A breaker is held closed by a latch, and the latch's tail rests on this part. A turn of 18° must let the tail slip past the part's axis, which its end clears by 0.5 mm. Datum: the middle of the axis. The tail is 8 mm thick, lies at the middle and presses with 165 N. Two ball bearings with a 12 mm bore reach from 37 to 42 mm on each side and must also keep the part from sliding. Outside them sit levers of 4 mm plate: one at the front from 51 to 55 mm, two at the rear from 47 to 55 mm. Their holes are 12.1 mm round with flats 9.1 mm apart, parallel to the tail's path after that turn; the outer two are widened, so that this part can run ahead. They must stay free when fastened. Very little torque is available to turn it. It sits in a closed box; 1,000 are made a year.

A round shaft cut away to its axis does the job: the tail rests on the round, and a small turn brings the gap under it. The notch is 11 mm wide, 1.5 mm clear of the tail on each side.

The tail's edge slides on the shaft under load, and any wear there raises the torque. So the shaft is turned from 16MnCr5, notched, case-hardened and ground to 11.98 mm, a slip fit in the bearings. At the notch only half the round is left. 165 N over the 79 mm between bearings bends it with 3.3 N m. The tail presses nearly along the cut face, which makes about 50 MPa; square to that face it would be 80 MPa.

Grooves of 8 mm root just outside the bearings take clips. Flats 8.95 mm apart let the levers turn it. Each end is tapped M4 and stands at 55.2 mm, 0.2 mm beyond the levers, so that screw and washer tighten on the shaft and leave the levers free. Hot-rolled 4 mm plate may run 0.2 mm over and take up that play, so the finished levers must be no thicker than 4.1 mm.

CAD program (CadQuery, mm):

```python
"""Trip half-shaft. It runs in ball bearings. Its ends stand proud of the levers (paddles), which stay free. Z runs to the front."""

import cadquery as cq

SIDES = (-1, 1)
PLAY = 0.05
SLIP = 0.02
CLIP_PLAY = 0.15
SHAFT_D = 12
SHAFT_FLATS = 9
FRAME_GAP, FRAME_THICK = 74, 5
OUTER = FRAME_GAP / 2 + FRAME_THICK
NOTCH_WIDE = 11
HALF_SHAFT_SCREW = (4, 10)
QUENCH_RADIUS = 0.5
PADDLE_Y = 51
PADDLE_THICK = 4
RESET_Y = PADDLE_Y - PADDLE_THICK - 0.1
END_PLAY = 0.2
TRIP_SHAFT_END = PADDLE_Y + PADDLE_THICK + END_PLAY


def stepped(start, *steps, edge=0.5):
    """A turned piece: steps are (diameter, to z); both ends are chamfered."""
    points, z = [], start
    for diameter, to in steps:
        points += [(diameter / 2, z), (diameter / 2, to)]
        z = to
    first, last = points[0][0], points[-1][0]
    points = [(first - edge, start), (first, start + edge), *points[1:-1], (last, z - edge), (last - edge, z)]
    return (
        cq.Workplane("XZ")
        .polyline([(0, start), *points, (0, z)])
        .close()
        .revolve(360, (0, 0, 0), (0, 1, 0))
    )


def groove(diameter, root, at, wide):
    """The steps of a shaft up to and through a groove."""
    return (diameter, at - wide / 2), (root, at + wide / 2)


def clip_groove(at, root=8, shaft=SHAFT_D - PLAY):
    """For a clip DIN 6799."""
    return groove(shaft, root, at, CLIPS[root][1] + 0.1)


def flats(across, start, end):
    """What is milled from a shaft to leave two flats."""
    return (
        cq.Workplane("XY", origin=(0, 0, start))
        .pushPoints([(0, side * (across / 2 + 10)) for side in SIDES])
        .rect(60, 20)
        .extrude(end - start)
    )


CLIPS = {6: (12, 0.7), 8: (16, 1), 9: (18.5, 1.1)}
notch_at = 0
start = -TRIP_SHAFT_END
end = TRIP_SHAFT_END
seats = [(PADDLE_Y, TRIP_SHAFT_END), (-RESET_Y, -TRIP_SHAFT_END)]
play = SLIP

body, clip = SHAFT_D - play, OUTER + CLIP_PLAY + CLIPS[8][1] / 2
shaft = stepped(start, *clip_groove(-clip, shaft=body), *clip_groove(clip, shaft=body), (body, end))

notch = (
    cq.Workplane("XY")
    .box(2 * SHAFT_D, SHAFT_D, NOTCH_WIDE)
    .edges("|X")
    .fillet(QUENCH_RADIUS)
    .translate((0, -SHAFT_D / 2, notch_at))
)
shaft = shaft.cut(notch)

for shoulder, tip in seats:
    span = sorted((shoulder, tip))
    screw_hole = (
        cq.Workplane("XY", origin=(0, 0, tip))
        .circle(HALF_SHAFT_SCREW[0] / 2)
        .extrude(HALF_SHAFT_SCREW[1], both=True)
    )
    shaft = shaft.cut(flats(SHAFT_FLATS - PLAY, *span)).cut(screw_hole)

result = shaft
```
